- Joins the two lift arms behind a planting robot, so that a single actuator raises both.
- Datum: the middle between the arms, y to the right. The arms' inner faces are at y = ±334.
- The part's axis lies 125 mm from the arms' pivots.
- Two 6 mm lever plates are welded to it around y = 90. The actuator pulls on them with up to 7.5 kN, at 188 mm from the pivots.
- Each arm takes about half of the lifting moment.
- If the ground throws the arms up to 40° above level, this part strikes two fixed steel plates near y = 0.
- Outdoors, in blown sand; the arms close its ends.
- 40 a year.

The actuator sits off centre, so the part is both bent and twisted. A closed section handles both, and flat sides suit the lever plates and the stop. I choose 50 × 50 × 4 box section in S235, sawn to 668 mm, the exact gap between the arms.

Bending: 7.5 kN acts 424 mm from one arm and 244 from the other, which gives 1.16 kN m. With a modulus of about 10 cm³ that is near 115 MPa.

Twist: each arm takes half of 7.5 kN × 188 mm, which is 0.7 kN m about the pivots. At the farther arm the tube's end force of 2.7 kN, 125 mm from the pivots, gives 0.34 of that; the other 0.36 kN m is twist in the tube, and the nearer side has less. On the 46 × 46 mm mean outline with a 4 mm wall the shear is about 21 MPa. Together they come to about 120 MPa, against a yield of 235.

A 6 mm hole, 100 mm from one end, vents the tube while the arms are welded over its ends.

CAD program (build123d, mm):

```python
"""Lift tube, along z from its right end: z = 0 is the brief's y = 334, and z = 668 its y = -334. Here y points up, so the vent is underneath."""

from math import radians, sin, tan
from build123d import *

BAR = 12
LOWER_Y = 340
ARM_TUBE = (50, 50, 4, 6)


def outline(corners, chamfers=False):
    """A face through corners (u, v), or (u, v, size) where the corner is rounded or chamfered."""
    points, runs = [Vector(c[0], c[1]) for c in corners], []
    for k, (corner, p) in enumerate(zip(corners, points)):
        back, on = (points[k - 1] - p).normalized(), (points[(k + 1) % len(points)] - p).normalized()
        size, half = corner[2] if len(corner) > 2 else 0, radians(back.get_angle(on)) / 2
        reach = size if chamfers else size / tan(half)
        crown = p + (back + on).normalized() * (size / sin(half) - size) if size and not chamfers else None
        runs.append((p + back * reach, crown, p + on * reach))
    edges = []
    for (a, crown, b), (following, _, _) in zip(runs, runs[1:] + runs[:1]):
        if (b - a).length > 1e-6:
            edges.append(Edge.make_line(a, b) if crown is None else Edge.make_three_point_arc(a, crown, b))
        if (following - b).length > 1e-6:
            edges.append(Edge.make_line(b, following))
    return Face(Wire(edges))


def hollow(section):
    w, h, wall, r = section
    corners = lambda a, b, radius: [(u * a / 2, v * b / 2, radius) for u, v in ((-1, -1), (1, -1), (1, 1), (-1, 1))]
    return Face(outline(corners(w, h, r)).outer_wire(), [outline(corners(w - 2 * wall, h - 2 * wall, r - wall)).outer_wire()])


def facing(x, y, z, way):
    return Location(Plane((x, y, z), z_dir=way))


ARM_TUBE_L = 2 * LOWER_Y - BAR
section = ARM_TUBE
length = ARM_TUBE_L
holes = [(facing(0, -ARM_TUBE[1] / 2, 100, (0, -1, 0)), 6, ARM_TUBE[2] + 2)]
ends = ((0, 0), (0, 0))

with BuildPart() as tube:
    extrude(Pos(0, 0, -100) * hollow(section), length + 200, dir=(0, 0, 1))
    for z, (mitre, bevel), keep in zip((0, length), ends, (Keep.TOP, Keep.BOTTOM)):
        split(bisect_by=Plane((0, 0, z), z_dir=(-tan(radians(mitre)), -tan(radians(bevel)), 1)), keep=keep)
    for place, d, depth in holes:
        with Locations(place):
            Hole(d / 2, depth)

result = tube.part
```
